One sheet of a servo motor's stator. Datum: the axis; angles from horizontal, top at 90°.
- The stack is 28 mm long and carries nine coils, one round each tooth: 156 turns of 0.265 mm wire. One tooth points straight up.
- Rotor inside: six poles, 25.4 mm across, needing 0.4 mm of clearance. The gap field is about 0.85 T, at up to 300 Hz.
- Housing outside: bore 47.93 mm, shrunk on.
- A 2.5 mm key pin at the top reaches in to 23.25 mm from the axis.
- End insulators locate by 1.4 mm pegs, 22 mm from the axis at 10° and 170°.
- Wire enters each slot past a needle; the slots also hold 0.25 mm liners.
- Low cost counts. 84,000 sheets a year.

84,000 sheets a year pay for a progressive die. M400-50A at 0.5 mm is the plain choice; thinner sheet would lose less at 300 Hz, but means more strokes and dearer strip.

The outside is 48 mm, 0.07 mm over the housing's bore, and the inside 26.2 mm. One tooth gathers the flux of 9.15 mm of bore, so at 4.6 mm wide it carries 0.85 x 9.15 / 4.6 = 1.7 T. That flux splits both ways in the yoke, which is 2.3 mm behind the slots' corners, so it works equally hard.

Parallel teeth leave slots of about 56 mm² for two coil sides, with 17 mm² of copper between them. The mouths are 2 mm wide for the wire.

The key notch, 2.7 mm wide and 1 mm deep, and the 1.5 mm peg holes lie behind teeth, away from the narrow yoke.

CAD program (CadQuery, mm):

```python
"""Stator lamination."""

from math import cos, radians, sin, tan
import cadquery as cq

STATOR_D = 48
SHEET_T = 0.5
SLOTS = 9
SLOT_ANGLE = 180 / SLOTS  # from a tooth to the middle of its slot
FIRST_TOOTH = 130
TOOTH_W, SLOT_IN, SLOT_OUT, SLOT_R, SLOT_MOUTH = 4.6, 14.2, 21.2, 0.6, 2
NOTCH_W, NOTCH_DEPTH = 2.7, 1  # for the housing's key pin, behind the top tooth
PEG_HOLE_D = 1.5
PEG_R = 22
PEG_ANGLES = (10, 170)
CORE_D = 19
MAGNET_T = 3
BANDAGE_T, AIR_GAP = 0.2, 0.4
ROTOR_D = CORE_D + 2 * MAGNET_T
STATOR_BORE = ROTOR_D + 2 * (BANDAGE_T + AIR_GAP)


def polar(r, angle):
    return r * cos(radians(angle)), r * sin(radians(angle))


PEGS = [polar(PEG_R, angle) for angle in PEG_ANGLES]


def slot_half_width(s):
    """Half the slot's width at s from the axis, between teeth with parallel flanks."""
    return s * tan(radians(SLOT_ANGLE)) - TOOTH_W / 2 / cos(radians(SLOT_ANGLE))


SLOT_HALF = [
    (STATOR_BORE / 2 - 1, SLOT_MOUTH / 2),
    (SLOT_IN, SLOT_MOUTH / 2),
    (SLOT_IN, slot_half_width(SLOT_IN)),
    (SLOT_OUT, slot_half_width(SLOT_OUT)),
]
SLOT_OUTLINE = [(s, -w) for s, w in SLOT_HALF] + SLOT_HALF[::-1]  # along x

slot = (
    cq.Workplane("XY")
    .polyline(SLOT_OUTLINE)
    .close()
    .extrude(SHEET_T)
    .edges("|Z and >X")
    .fillet(SLOT_R)
    .edges("|Z")
    .filter(lambda e: abs(e.Center().x - SLOT_IN) < 0.01 and abs(e.Center().y) > SLOT_MOUTH)
    .fillet(SHEET_T / 2)
)

notch = (
    cq.Workplane("XY", origin=(0, STATOR_D / 2, 0))
    .box(NOTCH_W, 2 * NOTCH_DEPTH, SHEET_T, centered=(True, True, False))
    .edges("|Z")
    .fillet(SHEET_T / 2)
)

sheet = (
    cq.Workplane("XY")
    .circle(STATOR_D / 2)
    .circle(STATOR_BORE / 2)
    .pushPoints(PEGS)
    .circle(PEG_HOLE_D / 2)
    .extrude(SHEET_T)
    .cut(notch)
)
for i in range(SLOTS):
    angle = FIRST_TOOTH + SLOT_ANGLE + i * 360 / SLOTS
    sheet = sheet.cut(slot.rotate((0, 0, 0), (0, 0, 1), angle))

result = sheet
```
